- Carries and insulates the eight rings of a slip ring on a turning aluminium flange, at 30 V.
- Datum is the rear face of the flange's collar. Behind it the neck is 52 mm in diameter and 12.2 long. A standing lip seal begins at 12.5.
- Rings: 55 inside, 58 outside, 1.15 thick. Each is followed by a film barrier, 55 inside, 59 outside, 0.25 thick. All are bonded on.
- The first ring must be kept off the collar.
- Each ring has a lead soldered at its inner edge, within one 6 mm wide sector. The leads go inward through a 6 mm slot in the neck.
- On one side a standing brush comb faces the stack at radius 29.9 and can shift by 0.2 mm.
- Up to 60 rpm, 10 to 50 °C, 400 a year.

Eight rings with barriers take 8 × 1.4 = 11.2 mm. Adding a 1 mm shoulder to part the first ring from the collar gives a sleeve 12.2 mm long, the length of the neck.

Phenolic laminate tube insulates and stands the heat of soldering nearby. It is turned in one chucking so that the rings run true.

The body is 54.94 mm outside and 52.06 mm inside. That leaves 0.03 mm a side for adhesive at both joints. The shoulder is 59 mm in diameter, level with the barriers, and clears the comb by 0.4 mm.

A 6 mm slot runs the length of the ring stack so that every lead can pass inward. It stops at the shoulder, which stays a closed ring and holds the slotted part together. A 0.3 mm chamfer in the bore clears the root of the collar, so the sleeve seats flat.

CAD program (FreeCAD, mm):

```python
"""Ring sleeve."""

import FreeCAD as App
import Part
from FreeCAD import Vector

EDGE = 0.3  # broken edges
SLEEVE_D, BARRIER_D, SHOULDER_T, GLUE = 55, 59, 1, 0.06
RING_T = 1.15
BARRIER_T = 0.25
RING_PITCH = RING_T + BARRIER_T
SLEEVE_L = SHOULDER_T + 8 * RING_PITCH
NECK_D = 52
SLOT_W = 6

sleeve = Part.makeCylinder((SLEEVE_D - GLUE) / 2, SLEEVE_L, Vector(0, 0, -SLEEVE_L))
slot = Part.makeBox(2 * SLOT_W, SLOT_W, SLEEVE_L,
                    Vector(SLEEVE_D / 2 - SLOT_W, -SLOT_W / 2, -SLEEVE_L))
sleeve = sleeve.cut(slot)
shoulder = Part.makeCylinder(BARRIER_D / 2, SHOULDER_T, Vector(0, 0, -SHOULDER_T))
sleeve = sleeve.fuse(shoulder).removeSplitter()

bore = Part.makeCylinder((NECK_D + GLUE) / 2, SLEEVE_L + 2, Vector(0, 0, -SLEEVE_L - 1))
sleeve = sleeve.cut(bore)
relief = Part.makeCone((NECK_D + GLUE) / 2, (NECK_D + GLUE) / 2 + EDGE, EDGE,
                       Vector(0, 0, -EDGE))  # clears the root of the flange's collar
sleeve = sleeve.cut(relief).removeSplitter()

result = sleeve
Part.show(result)
```
